A thick cable hose runs round a robot's turret in a welded steel cage. At its front end it is held by a clamp that stands just beyond the last hoop; this part joins the two.

Take the middle of the clamp's foot as datum, x outward from the turret and y along the hose toward the hoop.
- The clamp hangs below. Its foot is 62 (x) by 36 (y), faces up, and has two M6 threads at x = ±11. The hose's axis lies 63 under it.
- The hoop is mild steel flat bar, 40 wide and 8 thick. Its top is level with the clamp's foot. Its centre line crosses x = 0 at y = 75 and is turned 8° from the x direction.

The swinging hose pulls with up to 150 N in any direction. Sixty a year, painted together with the cage.

Foot and hoop share one level, so a flat plate laid over both joins them without a bend. Mild steel S235 welds straight to the hoop, and the laser cuts outline and holes at once.

It runs from 24 mm on the clamp's far side to y = 92, so it covers the whole foot and nearly the full width of the hoop. Across, it measures 108. That gives a long weld on the slanted bar, which resists the hose's sideways swing.

With 8 mm the plate is as thick as the bar it is welded to. The pull acts on the hose's axis, 75 mm from the hoop's centre line and 63 under the foot, so its lever is up to 98 mm. 150 N then gives 15 N m, and on a section of 108 x 8 that is only 13 MPa.

Two 6.6 mm holes, 22 apart, take M6 screws from above into the clamp. They stay in reach with the hose in place, so the clamp can be changed without touching the weld.

The model, in FreeCAD:

```python
"""Cage plate. The origin is on the hose's axis, 63 under the middle of the clamp's foot; X is the brief's x, Z is its y, and -Y points up."""

import FreeCAD as App
import Part
from FreeCAD import Vector

CLEARANCE = {3: 3.6, 4: 4.5, 5: 5.5, 6: 6.6, 8: 9, 10: 11, 12: 13.5, 16: 17.5, 20: 22}

CLAMP_FOOT = 63
STRAP_T = 8
CLAMP_SCREWS = ((-11, 0), (11, 0))
w, h = 108, 116
centre = (0, 34)
z0 = -CLAMP_FOOT - STRAP_T
z1 = -CLAMP_FOOT
r = 4

piece = Part.makeBox(w, z1 - z0, h, Vector(centre[0] - w / 2, z0, centre[1] - h / 2))
piece = piece.makeFillet(r, [e for e in piece.Edges if e.BoundBox.YLength > STRAP_T / 2])

holes = [Part.makeCylinder(CLEARANCE[6] / 2, STRAP_T + 2, Vector(x, z0 - 1, z), Vector(0, 1, 0)) for x, z in CLAMP_SCREWS]
piece = piece.cut(holes)

result = piece
Part.show(result)
```
